Fingers focus a bench microscope with this right-hand knob, at about 0.3 N·m; against the end stop a hand may reach 2 N·m. Distances are from the hub's inner face, which presses on a spring washer. The steel shaft is 7.96 mm thick with flats 6.2 mm apart up to 19 mm, then M6 up to 30 mm. A 12 mm washer and a lock nut, 10 mm across flats and 7 mm high, clamp the hub and are tightened with a socket. A press-in cap then hides them: a 30 mm disc 1.5 mm thick on a 26.2 mm spigot 3 mm long. A screw head on the moving arm passes the knob, 21 mm or more from the axis, and reaches 1.9 mm outwards. We need 3,000 a year.

At 0.3 N·m a 50 mm knob needs 12 N at the rim, which fingers manage. It narrows to 44.5 mm outwards and has 18 shallow flutes for grip.

A solid knob of this size would sink as it cools, so the ABS moulding is hollow from behind, with outer walls of roughly 2.3 to 3.2 mm.

The hub is 20 mm long, so the nut clamps it and not the shaft's shoulder. Its bore has flats 6.3 mm apart. Evenly borne, 2 N·m presses 6 x 2000 / (19 x 5.0²) = 25 MPa, against ABS's 40 MPa yield, but the bore's draft makes them bear mid-length first: to be tested.

The rim starts 3 mm out from the hub's face and clears the passing screw head by 1.1 mm. A well 25 to 26 mm wide admits the socket and grips the cap's spigot. A small notch beside the cap's recess lets a blade lever it off.

CAD program (CadQuery, mm):

```python
"""Right focus knob, which sits on the shaft's flats."""

import math

import cadquery as cq

SHAFT_D = 8
KNOB_D, KNOB_END_D, KNOB_RIM, KNOB_L, FLUTES = 50, 44.5, 3, 36.5, 18
KNOB_HUB, KNOB_WELL, FLATS, DISC_D, DISC_T = 20, 26, 6.2, 30, 1.5


def spin(*points):
    """Revolves a half section of (diameter, z) points about z."""
    section = cq.Workplane("XZ").polyline([(d / 2, z) for d, z in points]).close()
    return section.revolve(360, (0, 0, 0), (0, 1, 0))


def boss(d, start, end, taper=0):
    """Round boss, d across at start."""
    return cq.Workplane("XY", origin=(0, 0, start)).circle(d / 2).extrude(end - start, taper=taper)


def fluted(d, z):
    """Fluted outline of the grip, d across, at height z."""
    outline = cq.Sketch().circle(d / 2).parray(0.62 * d, 0, 360, FLUTES).circle(0.138 * d, mode="s")
    return outline.moved(cq.Location(cq.Vector(0, 0, z)))


def keyhole(z, grow=0):
    """Shaft outline with two flats, at height z, grown on all sides."""
    outline = (
        cq.Sketch()
        .circle(SHAFT_D / 2 + 0.03 + grow)
        .rect(FLATS + 0.1 + 2 * grow, 10, mode="i")
    )
    return outline.moved(cq.Location(cq.Vector(0, 0, z)))


wall, ring, floor = 2.2, KNOB_L - 3, KNOB_HUB - 2.5

knob = (
    cq.Workplane("XY")
    .placeSketch(fluted(KNOB_D, KNOB_RIM), fluted(KNOB_END_D, ring))
    .loft(ruled=True)
    .union(boss(KNOB_END_D - 2.5, ring, KNOB_L, taper=3))
    .faces(">Z")
    .edges()
    .fillet(1.5)
)

# hollow from behind, with a hub, and a well for the nut
knob = knob.cut(
    spin(
        (KNOB_D - 2 * wall - 2, KNOB_RIM),
        (KNOB_END_D - 2 * wall - 2, ring),
        (KNOB_WELL + 2 * wall + 0.6, ring),
        (KNOB_WELL + 2 * wall - 1, floor),
        (14.5, floor),
        (14.2, KNOB_RIM),
    )
)
knob = knob.union(boss(14.2, KNOB_RIM, 0, taper=1))
knob = knob.cut(
    spin(
        (0, KNOB_HUB),
        (KNOB_WELL - 1, KNOB_HUB),
        (KNOB_WELL, KNOB_L - 4.5),
        (KNOB_WELL, KNOB_L - DISC_T),
        (DISC_D + 0.2, KNOB_L - DISC_T),
        (DISC_D + 0.2, KNOB_L),
        (0, KNOB_L),
    )
)

# shaft hole, widening from the middle of the hub to both ends
draft = KNOB_HUB / 2 * math.tan(math.radians(0.6))
shaft_hole = (
    cq.Workplane("XY")
    .placeSketch(keyhole(0, draft), keyhole(KNOB_HUB / 2), keyhole(KNOB_HUB, draft))
    .loft(ruled=True)
)
knob = knob.cut(shaft_hole)

# a notch to lever the cap off
notch = cq.Workplane("XY", origin=(DISC_D / 2 - 1, 0, KNOB_L - DISC_T - 0.5)).box(
    2.2, 3, DISC_T + 0.5, centered=(False, True, False)
)
knob = knob.cut(notch)

result = knob
```
